On a sheet saw's table, this rule shows how much sheet lies behind the cut. It sits in a gap 12.3 mm wide between an end strip and a rubber mat, on a flat bed 3.06 mm below the table top, and must not stand above the table top. Measured from the middle of the kerf, which is 1.8 mm wide, the gap runs from a steel rail at 14 mm to the table's rear edge at 295 mm. M4 threads in the bed lie 6 mm from the mat, at 22, 149 and 276 mm. A clear fence of the same width is screwed down on top, and the sheet's edge lies against the fence on the mat side. Expect wiping, plastic chips and some cutting fluid. The yearly need is 200.

The rule must fill a shallow gap, stand no higher than the table top and remain readable under a clear fence. A strip of 6061-T6 aluminium, 12 x 281 x 2.5 mm, with 0.08 mm of blue paint on both faces ends 0.4 mm below the table top. A 3.04 mm strip would fill the gap better, but leave only 0.02 mm for the paint: 0.03 mm on the top face alone would lift the rule 0.01 mm above the table top, and 0.08 mm on both faces would lift it 0.14 mm. The fence comes down with the thinner rule and stands 0.4 mm deep in the gap, so no sheet slips under it.

The sheet is painted before the laser engraves and cuts it, so the marks show as bare metal on blue. Painted afterwards, 0.08 mm on each wall would leave only 0.04 mm of a tick's width, blue on blue. The laser engraves the marks and cuts the outline in one job, so marks and edges share a datum.

Zero is the edge of the kerf, not its middle, because that is where the remaining sheet begins. Every tick is therefore shifted by 0.9 mm. They run from 15 to 292 mm and start at the mat-side edge, where the sheet's edge lies.

Ticks are 0.2 mm wide and 0.3 mm deep, so wiping does not take them off. Lengths of 2.5, 4 and 6 mm mark the ones, fives and tens. Without figures, a width would be found only by counting up from 15, and the fence's screw heads, 8 mm across, leave so little of the marks at 20, 150 and 275 that they look like ones. Figures 2 mm high are therefore engraved in the 6 mm left free beside the tens, from 30 to 290 but without 150, which a screw head would hide. The three shortened marks are found by counting from the nearest figure. The figures are built of straight strokes as wide and deep as the ticks. Three 4.5 mm holes let the fence's M4 screws hold the rule as well.

The part in build123d (millimetres):

```python
"""Scale."""

from collections import namedtuple
from math import radians, tan
from build123d import *

CLEARANCE = {3: 3.4, 4: 4.5, 5: 5.5, 6: 6.6, 8: 9.0}
SUNK_HEAD = 2.24  # ISO 10642, head over thread diameter
DRILL_POINT = tan(radians(31))
DOWN = (0, 0, -1)
ON = (Align.CENTER, Align.CENTER, Align.MIN)
UNDER = (Align.CENTER, Align.CENTER, Align.MAX)
TABLE_W = 295
SLOT = 4
RAIL_LAND = 12
FIELD_Y = SLOT / 2 + RAIL_LAND
SCALE_T = 2.5  # leaves 0.56 under the table top for the paint on both faces
STRIP_L = TABLE_W - FIELD_Y
SCALE_W = 12
TICK_W, TICK_DEPTH, TICK_L = 0.2, 0.3, (2.5, 4, 6)
FIGURE_W, FIGURE_H, FIGURE_PITCH, FIGURE_END = 1.1, 2, 1.6, -1  # of one digit; the last ends 1 short of the longest ticks
FENCE_SCREW_Y = (22, 149, 276)
KERF = 1.8
Bore = namedtuple("Bore", "at along d depth through tap tap_depth pitch countersink ream flat",
                  defaults=(True, 0, 0, 0, 0, False, False))


def clear(at, along, screw, depth, sunk=False):
    """A through hole for a screw, countersunk if wanted."""
    return Bore(at, along, CLEARANCE[screw], depth, countersink=round(SUNK_HEAD * screw, 2) if sunk else 0)


def drill(holes):
    """Cuts the holes from the part being built."""
    for hole in holes:
        with Locations(Plane(hole.at, z_dir=hole.along)):
            Cylinder(hole.d / 2, hole.depth, align=ON, mode=Mode.SUBTRACT)
            if hole.tap:
                Cylinder(hole.tap / 2, hole.tap_depth, align=ON, mode=Mode.SUBTRACT)
            if hole.countersink:
                Cone(hole.countersink / 2, hole.d / 2, (hole.countersink - hole.d) / 2, align=ON, mode=Mode.SUBTRACT)
            if not hole.through and not hole.flat:
                with Locations((0, 0, hole.depth)):
                    Cone(hole.d / 2, 0, hole.d / 2 * DRILL_POINT, align=ON, mode=Mode.SUBTRACT)


SCALE_HOLES = [clear((0, y, SCALE_T), DOWN, 4, SCALE_T) for y in FENCE_SCREW_Y]


def ticks(first, last):
    """Place and length of the millimetre ticks; every fifth and tenth is longer."""
    return [(mm, TICK_L[(mm % 5 == 0) + (mm % 10 == 0)]) for mm in range(first, last + 1)]


SCALE_TICKS = [(mm + KERF / 2, length) for mm, length in ticks(15, TABLE_W - 3)]  # zero is the edge of the kerf

# strokes from a digit's middle: top, upper left, upper right, middle, lower left, lower right, foot
STROKE_X, STROKE_Y = (FIGURE_W - TICK_W) / 2, (FIGURE_H - TICK_W) / 2
FLAT, UPRIGHT = (FIGURE_W, TICK_W), (TICK_W, STROKE_Y + TICK_W)
STROKES = [(0, STROKE_Y, FLAT), (-STROKE_X, STROKE_Y / 2, UPRIGHT), (STROKE_X, STROKE_Y / 2, UPRIGHT), (0, 0, FLAT),
           (-STROKE_X, -STROKE_Y / 2, UPRIGHT), (STROKE_X, -STROKE_Y / 2, UPRIGHT), (0, -STROKE_Y, FLAT)]
DIGITS = ("1110111", "0010010", "1011101", "1011011", "0111010", "1101011", "1101111", "1010010", "1111111", "1111011")  # 0 to 9
FIGURE_STROKES = [(FIGURE_END - FIGURE_W / 2 - k * FIGURE_PITCH + x, mm + KERF / 2 + y, size)
                  for mm in range(30, TABLE_W, 10) if mm != 150  # screw heads hide 20 and 150
                  for k, digit in enumerate(reversed(str(mm)))
                  for (x, y, size), drawn in zip(STROKES, DIGITS[int(digit)]) if drawn == "1"]

with BuildPart() as rule:
    with Locations((0, FIELD_Y + STRIP_L / 2)):
        Box(SCALE_W, STRIP_L, SCALE_T, align=ON)
    drill(SCALE_HOLES)
    for length in TICK_L:
        with Locations([(SCALE_W / 2 - length / 2, y, SCALE_T) for y, tick in SCALE_TICKS if tick == length]):
            Box(length, TICK_W, TICK_DEPTH, align=UNDER, mode=Mode.SUBTRACT)
    with BuildSketch(Plane.XY.offset(SCALE_T)):  # figures beside the tens
        for size in (FLAT, UPRIGHT):
            with Locations([(x, y) for x, y, stroke in FIGURE_STROKES if stroke == size]):
                Rectangle(*size)
    extrude(amount=-TICK_DEPTH, mode=Mode.SUBTRACT)

result = rule.part
```
